- One side of a parallelogram that keeps a small robot gripper at a constant angle.
- It joins two M3 pivots, 90 mm apart, parallel to the forearm.
- Sideways, measured right from the arm's middle plane: the gripper's post ends at 5.7 mm at one pivot, and a link plate begins at 9.9 mm at the other. The rod runs between these planes.
- The forearm, 12 mm wide, lies in the same plane. At its lowest position the two centre lines are only 11.9 mm apart.
- The gripper and its load put 0.04 N m on the wrist, which this rod holds in tension.
- Play at the pivots shows as droop at the fingertips.
- A cable is tied to it.
- 100 a year, for indoor use.

The pull is greatest where rod and forearm lie closest: 0.04 N m / 11.9 mm = 3.4 N. Across a pivot hole the rod has 5.9 × 3.6 mm left, so the stress is under 0.2 MPa. Room decides the section, not strength.

At 9 mm wide, the rod clears the forearm by 11.9 − 4.5 − 6 = 1.4 mm in the lowest position. A 12 mm rod would touch it. At 3.6 mm thick, it keeps 0.3 mm to the post and to the link plate.

A plain round-ended PLA bar is enough. It is printed flat, so the strands run along the pull. Printed holes come out uneven, so both pivots are drilled to 3.1 mm afterwards. An M3 screw's thread measures 2.87 to 2.98 mm outside, so the play at each pivot is 0.12 to 0.23 mm.

The model, in FreeCAD:

```python
"""Wrist rod. Its middle plane is y = 0, which lies 7.8 mm to the right of the arm's."""

import FreeCAD as App
import Part
from FreeCAD import Vector

PIVOT_HOLE = 3.1  # drilled out after printing
MOUTH = 0.3
FORE_L = 90
ROD_W, ROD_T = 9, 3.6


def bar(a, b, width):
    """A round-ended bar from a to b."""
    along = (b - a).normalize() * (width / 2)
    side = Vector(0, -1, 0).cross(along)
    return Part.Face(Part.Wire([
        Part.Arc(a + side, a - along, a - side).toShape(),
        Part.LineSegment(a - side, b - side).toShape(),
        Part.Arc(b - side, b + along, b + side).toShape(),
        Part.LineSegment(b + side, a + side).toShape(),
    ]))


def mouths(shape):
    """The rims of all holes and pockets in the flat faces built so far."""
    flats = [face for face in shape.Faces if isinstance(face.Surface, Part.Plane)]
    rims = [w for face in flats for w in face.Wires if not w.isSame(face.OuterWire)]
    return [e for w in rims for e in w.Edges]


length = FORE_L

ends = [Vector(0, -ROD_T / 2, 0), Vector(length, -ROD_T / 2, 0)]
link = bar(ends[0], ends[1], ROD_W).extrude(Vector(0, ROD_T, 0))
for end in ends:
    link = link.cut(Part.makeCylinder(PIVOT_HOLE / 2, ROD_T, end, Vector(0, 1, 0)))
link = link.makeChamfer(MOUTH, mouths(link))

result = link
Part.show(result)
```
